This is the turning outer body of a roll joint in an underwater arm; three a year. Heights are from the joint's lower seam. A bearing of 206 mm outside diameter sits at 44 to 57 mm, held from below by a ring that meets the body at 23 mm, with 24 M5 screws on a 221.4 mm circle. The drive's round carrier, 200 mm across and 24 mm long, comes in from above, lands at 92 mm and must be clocked and centred. At 305 mm the next module seats with a 200 mm spigot and six 6 mm dowels on a 212 mm circle, and a V-band with 15° flanks grips a ridge 235 mm across. A strap for an outside cable fits at 58 or 184 mm. With the joint at zero, a key must reach a set screw at 252 mm from outside. Bending reaches 2.5 kN m and torque 3.0 kN m. Inside is dry air, outside fresh water.

Bearing and carrier must run true to each other, so both seats are bored in one chucking from thick 6061-T6 tube. The outside stays at 235 mm, the width of the seam's ridge.

Between its seats the wall is relieved to 4 mm. The bending stress there is 2.5 kN m / (π x 115.5² x 4 mm³) = 15 MPa. Metal is left only where threads need it: a rib behind the upper strap's M4 screws and a band behind the port.

A 12.3 mm keyway takes a tooth on the carrier, which clocks it before its O-rings grip. Twelve radial M8 screws with dog points then centre the carrier and carry the torque: 3.0 kN m / 0.1 m / 12 = 2.5 kN each.

An M24 port at 248 mm gives the key its way to the set screw, and serves for purging. Each bore that an O-ring enters has a tapered lead-in, so that the ring isn't shaved.

CAD program (CadQuery, mm):

```python
"""Roll shell."""

import math
import cadquery as cq

ROLL_L = 305  # roll module, seam to seam
EDGE = 0.5  # lead-in on turned edges, and the break on cut edges that a hand meets
GLAND_W = 3.15
GLAND_DEPTH = 2
SEAL_LEAD, LEAD_TURNED, LEAD_MILLED = 0.9, 20, 30  # at each bore that an O-ring enters, standing 0.5 proud: the cone's width, and its angle to the axis
PITCHES = {4: 0.7, 5: 0.8}
DRILL_POINT = 118
RIDGE_R, ROOT_R, RIDGE_T, FLANK, BAND_ROOM = 117.5, 112.5, 4, 15, 10
PILOT_R = 100
SEAM_DOWEL_R, SEAM_DOWEL, SEAM_DOWEL_L, SEAM_DOWEL_ANGLES = 106, 6, 12, (30, 90, 150, 210, 270, 320)  # the last is out of step, so a seam closes one way only
SEAM_DOWEL_FREE = 0.2  # covers 0.03 of error in each part's holes and 10 K between the modules. The pilot centres a seam, friction holds the driven torque, and the dowels back it up
MAIN_BEARING = (180, 206, 13)
RACE_R = MAIN_BEARING[1] / 2
SHOULDER = 4  # behind a ring of these bearings
SHELL_R, SHELL_WALL_R, SHELL_BAND_R, SHELL_RIB_R = 117.5, 113.5, 109, 105
SHELL_Z = 23
ROLL_BEARING_Z = 44
ROLL_BEARING_TOP = ROLL_BEARING_Z + MAIN_BEARING[2]
GLAND_BOLT_R = 110.7
GLAND_SCREWS = 24
CARRIER_Z, RADIAL_Z, RADIAL_SCREWS, CARRIER_L, CARRIER_SEAL = 92, 105, 12, 24, 97
CARRIER_LEAD, CARRIER_STOP = 0.7, (1.8, 4)
TOOTH_W = 12
TOOTH_PLAY = 0.3
SHELL_PORT_Z, SHELL_PORT_D, SHELL_PORT_DEPTH, SHELL_PORT_THREAD = 248, 55, 4.5, 24
LOOP_Z, LOOP_ANGLE, SPARE_HOLE_ANGLE = (184, 58), 22, -45


def tan(degrees):
    return math.tan(math.radians(degrees))


def polar(r, angle, z=0):
    return (r * math.cos(math.radians(angle)), r * math.sin(math.radians(angle)), z)


def radial(r, angle, z):
    """A plane that looks outwards from the axis."""
    return cq.Plane(origin=polar(r, angle, z), xDir=(0, 0, 1), normal=polar(1, angle))


def seal_lead(r, z, way, angle=LEAD_TURNED):
    """Corners of an O-ring's lead-in, from the face z into a bore of radius r, which runs that way along z."""
    return [(r + SEAL_LEAD, z), (r, z + way * SEAL_LEAD / tan(angle))]


def rib(z, half, root, top):
    return [(root, z + half), (top, z + half), (top, z - half), (root, z - half)]


def blind_hole(d, depth, pilot, deep):
    """Room of a blind hole down from the origin, with the drilled pilot below it."""
    return (
        cq.Workplane("XZ")
        .polyline([
            (0, 0), (d / 2, 0), (d / 2, -depth), (pilot / 2, -depth), (pilot / 2, -deep),
            (0, -deep - pilot / 2 / tan(DRILL_POINT / 2)),
        ])
        .close()
        .revolve(360, (0, 0, 0), (0, 1, 0))
        .val()
    )


def tapped(m, depth):
    return blind_hole(m, depth, m - PITCHES[m], depth + 2 * PITCHES[m])


TOOTH_R = PILOT_R - CARRIER_LEAD
PORT_BAND, LOOP_RIB = rib(SHELL_PORT_Z, SHELL_PORT_D / 2 + 3, SHELL_WALL_R, SHELL_BAND_R), 5
SHELL_RELIEF, CARRIER_STOP_R = (CARRIER_Z - CARRIER_STOP[1], LOOP_Z[1] + LOOP_RIB), PILOT_R - CARRIER_STOP[0]
CARRIER_TOP, KEYWAY = CARRIER_Z + CARRIER_L, (TOOTH_R + TOOTH_PLAY, TOOTH_W + TOOTH_PLAY)

# half section, as corners (r, z)
ROLL_SHELL = [
    *seal_lead(RACE_R, SHELL_Z, 1)[::-1],
    (SHELL_R - EDGE, SHELL_Z),
    (SHELL_R, SHELL_Z + EDGE),
    (SHELL_R, ROLL_L - BAND_ROOM - EDGE),
    (SHELL_R - EDGE, ROLL_L - BAND_ROOM),
    (ROOT_R, ROLL_L - BAND_ROOM),
    (ROOT_R, ROLL_L - RIDGE_T - (RIDGE_R - ROOT_R) * tan(FLANK)),
    (RIDGE_R, ROLL_L - RIDGE_T),
    (RIDGE_R, ROLL_L - EDGE),
    (RIDGE_R - EDGE, ROLL_L),
    *seal_lead(PILOT_R, ROLL_L, -1),
    (PILOT_R, ROLL_L - 14),
    (SHELL_WALL_R, ROLL_L - 14),
    *PORT_BAND[:2],
    *rib(SHELL_PORT_Z, SHELL_PORT_THREAD / 2 + 4, SHELL_BAND_R, SHELL_RIB_R),
    *PORT_BAND[2:],
    *rib(LOOP_Z[0], LOOP_RIB, SHELL_WALL_R, SHELL_RIB_R),
    (SHELL_WALL_R, CARRIER_TOP),
    *seal_lead(PILOT_R, CARRIER_TOP, -1, LEAD_MILLED),
    (PILOT_R, CARRIER_SEAL + GLAND_W / 2),
    (PILOT_R + GLAND_DEPTH, CARRIER_SEAL + GLAND_W / 2),
    (PILOT_R + GLAND_DEPTH, CARRIER_SEAL - GLAND_W / 2),
    (PILOT_R, CARRIER_SEAL - GLAND_W / 2),
    (PILOT_R, CARRIER_Z),
    (CARRIER_STOP_R, CARRIER_Z),
    (CARRIER_STOP_R, SHELL_RELIEF[0]),
    (SHELL_WALL_R, SHELL_RELIEF[0]),
    (SHELL_WALL_R, SHELL_RELIEF[1]),
    (RACE_R - SHOULDER, SHELL_RELIEF[1]),
    (RACE_R - SHOULDER, ROLL_BEARING_TOP + EDGE),
    (RACE_R - SHOULDER + EDGE, ROLL_BEARING_TOP),
    (RACE_R, ROLL_BEARING_TOP),
]
PORT_GLAND_D = SHELL_PORT_THREAD + 2 * GLAND_W

shell = cq.Workplane("XZ").polyline(ROLL_SHELL).close().revolve(360, (0, 0, 0), (0, 1, 0))

# the keyway for the carrier's tooth runs out through the bearing's shoulder
shell = shell.cut(
    cq.Workplane("XY", origin=(0, 0, ROLL_BEARING_TOP))
    .box(*KEYWAY, CARRIER_Z - ROLL_BEARING_TOP, centered=(False, True, False))
)

# gland screws, in the lower face
gland_hole = tapped(5, 9.5)
shell = shell.cut(
    cq.Workplane(cq.Plane(origin=(0, 0, SHELL_Z), xDir=(1, 0, 0), normal=(0, 0, -1)))
    .polarArray(GLAND_BOLT_R, 0, 360, GLAND_SCREWS)
    .eachpoint(lambda at: gland_hole.moved(at), useLocalCoordinates=True)
)

# radial screws into the carrier
for k in range(RADIAL_SCREWS):
    shell = shell.cut(
        cq.Workplane(radial(SHELL_R, k * 360 / RADIAL_SCREWS, RADIAL_Z))
        .circle(8 / 2)
        .extrude(-(SHELL_R - PILOT_R + 0.1))
    )

# loop screws and the spare hole
loop_hole = tapped(4, 8)
loop_places = [(180 + a, z) for a in (-LOOP_ANGLE, LOOP_ANGLE) for z in LOOP_Z] + [(SPARE_HOLE_ANGLE, LOOP_Z[0])]
for angle, z in loop_places:
    shell = shell.cut(cq.Workplane(obj=loop_hole.moved(radial(SHELL_R, angle, z).location)))

# holes for the next module's dowels
socket_d, socket_depth = SEAM_DOWEL + SEAM_DOWEL_FREE, SEAM_DOWEL_L / 2 + 0.4
socket = blind_hole(socket_d, socket_depth, socket_d - 0.1, socket_depth + 0.7)
shell = shell.cut(
    cq.Workplane("XY", origin=(0, 0, ROLL_L))
    .pushPoints([polar(SEAM_DOWEL_R, angle) for angle in SEAM_DOWEL_ANGLES])
    .eachpoint(lambda at: socket.moved(at), useLocalCoordinates=True)
)

# the port: spot face, O-ring gland and thread
port = radial(SHELL_R - SHELL_PORT_DEPTH, -90, SHELL_PORT_Z)
shell = (
    shell.cut(cq.Workplane(port).circle(SHELL_PORT_D / 2).extrude(SHELL_PORT_DEPTH))
    .cut(cq.Workplane(port).circle(PORT_GLAND_D / 2).extrude(-GLAND_DEPTH))
    .cut(cq.Workplane(port).circle(SHELL_PORT_THREAD / 2).extrude(-10))
)

result = shell
```
